Six poles of a small 24 V connector each need a conductor from the plug's spring fork to the circuit board, 120,000 pieces a year. Measured from the underside of the housing's 1.6 thick polyamide floor, on the axis of its 0.72 square hole, the fork grips 2.2 above, over a width of 0.8, and its gap is 0.5 when free; the housing's mouth is 8.4 above, and fingers should not reach the metal. The board stands parallel to the axis, with its near face 2 and its far face 3 behind it, and has a 1.3 hole 2.3 below the floor for soldering. Plugging pushes each piece down with up to 10 N, and unplugging pulls it up as hard.

Brass strip 0.8 thick gives a square section when it is blanked 0.8 wide, so one stamping with a single bend does the job. It is tinned over nickel for soldering and for the fork.

The bend's inner radius is 0.8, one thickness. The tail passes the 1.3 hole, where its diagonal is 1.13, and stands 0.9 out of the board.

The piece is pressed in from below. A shoulder of 0.4 a side meets the floor and takes the upward pull. Barbs bite 0.15 into two opposite walls of the hole and resist the push downwards, so the solder joint doesn't carry it alone.

The upper end stops 6.2 above the floor's underside, 2.2 inside the mouth. Its point narrows to 0.4 over a length of 0.8, which enters the fork's 0.5 gap and spreads it at only 14 degrees a side, to keep the plugging force low.

The model, in CadQuery:

```python
"""Header pin. Square pin with a shoulder and a barb, pointed at both ends and bent once.
The origin is on the hole's axis at the housing's mouth, 8.4 above the floor's underside; y points up, and the board lies towards -z."""

import cadquery as cq

PIN = 0.8
THIN = 0.6
NOSE_L = 6.8
FLOOR = 1.6
PIN_TIP = -2.2
PIN_ROW = -10.7
PIN_TAIL = -3.9
PIN_R = 1.2
PIN_POINT = 0.2
PIN_GRIP = 0.08
PIN_TAPER = 0.8  # length of the point that spreads the fork
BITE, BITE_L, BITE_LAND, SHOULDER = 0.15, 0.6, 0.2, 0.4  # barbs and shoulder, a side
PIN_FOOT = -NOSE_L - FLOOR


def barb(edge, seat, y):
    """One side of a barb that rises from a stamped edge and bites into the wall of its seat"""
    return [(edge, y), (seat + BITE, y), (seat + BITE, y + BITE_LAND), (edge, y + BITE_LAND + BITE_L)]


PIN_EDGE = [(PIN / 2, PIN_FOOT - PIN), (PIN / 2 + SHOULDER, PIN_FOOT - PIN), (PIN / 2 + SHOULDER, PIN_FOOT), (PIN / 2, PIN_FOOT),
            *barb(PIN / 2, (PIN - PIN_GRIP) / 2, PIN_FOOT + THIN),
            (PIN / 2, PIN_TIP - PIN_TAPER), (PIN / 2 - PIN_POINT, PIN_TIP)]

path = (
    cq.Workplane("YZ")
    .moveTo(PIN_TIP - PIN_TAPER, 0)
    .lineTo(PIN_ROW + PIN_R, 0)
    .tangentArcPoint((PIN_ROW, -PIN_R), relative=False)
    .lineTo(PIN_ROW, PIN_TAIL)
)
bent = (
    cq.Workplane("XZ", origin=(0, PIN_TIP - PIN_TAPER, 0))
    .rect(PIN, PIN)
    .sweep(path)
    .faces("<Z").edges("|Y").chamfer(PIN_POINT)
)

# the stamped outline: shoulder, barb and point
stamped = (
    cq.Workplane("XY")
    .polyline(PIN_EDGE + [(-x, y) for x, y in reversed(PIN_EDGE)])
    .close()
    .extrude(PIN / 2, both=True)
)

result = bent.union(stamped)
```
